This flexible wall in a pressure regulator separates outlet air below, up to 8 bar, from the spring room above. Its centre is clamped on a Ø8 shank between a hexagon flange, whose top is the datum, and a Ø24 plate 0.85 mm higher. The rim is clamped in the housing: a groove between radii 16.3 and 18.6 mm has its floor 1.1 mm below the datum, a shelf just inside it lies 0.3 mm below, and a flat ring from radius 15.5 outward presses down to 0.6 mm above. The centre moves 2.7 mm down and 0.6 mm up, thousands of times, and friction would spoil the setting. The air holds traces of oil, at 0 to 45 °C. One goes in each of 20,000 units a year.

Oil in the air points to NBR, and a ring-shaped fold to press moulding. A flat sheet would have to stretch over the 3.5 mm between plate and ring; a fold rising 1.2 mm unrolls instead.

The rubber is 1 mm thick, but thins to 0.78 mm at the feet of the fold, where its upper curve meets the flat. In the fold, whose outer curve has a radius of 1.7 mm, 8 bar gives up to about 0.8 × 1.7/0.78 = 1.7 MPa. There is no fabric ply, which keeps the moulding simple but leaves the fatigue life to be tested.

Both clamped places seal by squeeze. The centre goes from 1 to 0.85 mm, or 15%. At the rim a bead 2.1 mm high fills a room of 1.7 mm, or 19%, and its place in the groove keeps the rim from being pulled inward. The Ø8.6 hole slips over the shank.

The model, in FreeCAD:

```python
"""Diaphragm."""

import FreeCAD as App
import Part
from FreeCAD import Vector

DIAPHRAGM_Z = 15
BEAD_Z = DIAPHRAGM_Z - 1.1

bead = BEAD_Z - DIAPHRAGM_Z
inner = Part.makePolygon([Vector(x, 0, z) for x, z in [
    (12.9, 0), (4.3, 0), (4.3, 1), (12.3, 1)]])
top_arc = Part.Arc(Vector(12.3, 0, 1), Vector(13.9, 0, 2.2), Vector(15.5, 0, 1)).toShape()
outer = Part.makePolygon([Vector(x, 0, z) for x, z in [
    (15.5, 1), (18.2, 1), (18.2, bead + 0.3), (17.9, bead),
    (16.9, bead), (16.6, bead + 0.3), (16.6, 0), (14.9, 0)]])
bottom_arc = Part.Arc(Vector(14.9, 0, 0), Vector(13.9, 0, 1.2), Vector(12.9, 0, 0)).toShape()

profile = Part.Face(Part.Wire(inner.Edges + [top_arc] + outer.Edges + [bottom_arc]))
diaphragm = profile.revolve(Vector(0, 0, 0), Vector(0, 0, 1), 360)

result = diaphragm
Part.show(result)
```
